Inside a robot's telescopic arm, a fixed aluminium guard tube surrounds the moving push tube of a ball screw. Two cables are coiled round the outside of the guard. Its free end needs a fitting.

- Guard tube: 31.75 mm outside, 1.2 mm wall.
- Push tube: aluminium, 25.4 mm outside. It slides through the fitting by 290 mm at up to 40 mm/s, with no lubrication.
- The fitting must steady the guard on the push tube.
- As the arm closes, the cables' turns slide back over this end onto the guard and must not catch.
- With the arm closed, a wall stands 22 mm beyond the end of the guard.
- Sixty a year.

The fitting rubs dry on aluminium and has to be glued into a metal tube. Phenolic (bakelite) does both. Acetal would slide as well, but epoxy holds poorly on it. At 60 a year it is turned from rod, with no mould.

A spigot 10 mm long and 29.05 mm across enters the guard, with 0.15 mm a side for the epoxy. The bore is 26 mm, which leaves 0.3 mm round the push tube: close enough to steady the guard, loose enough not to bind.

Outside, the nose is flush with the guard for 6 mm, so there is no step for a cable to catch on. It then tapers over 10 mm to a rim 0.8 mm thick, and this cone leads each turn onto the guard. The nose stands out 16 mm, 6 mm short of the wall.

CAD program (FreeCAD, mm):

```python
"""Guard nose."""

import FreeCAD as App
import Part
from FreeCAD import Vector

PUSH_TUBE = (25.4, 3.4)
SCREW_GUARD = (31.75, 1.2)
NOSE_SPIGOT = 10
NOSE_LENGTH = 16
NOSE_PLAY = 0.6
EPOXY = 0.15  # so much epoxy a side between the spigot and the guard tube


r, bore = SCREW_GUARD[0] / 2, (PUSH_TUBE[0] + NOSE_PLAY) / 2
spigot = r - SCREW_GUARD[1] - EPOXY
points = [
    Vector(bore, 0, -NOSE_SPIGOT + 0.5),
    Vector(bore + 0.5, 0, -NOSE_SPIGOT),
    Vector(spigot - 0.3, 0, -NOSE_SPIGOT),
    Vector(spigot, 0, -NOSE_SPIGOT + 0.3),
    Vector(spigot, 0, 0),
    Vector(r, 0, 0),
    Vector(r, 0, 6),
    Vector(bore + 0.8, 0, NOSE_LENGTH),
    Vector(bore, 0, NOSE_LENGTH),
]
section = Part.Face(Part.makePolygon(points + points[:1]))
nose = section.revolve(Vector(0, 0, 0), Vector(0, 0, 1), 360)

result = nose
Part.show(result)
```
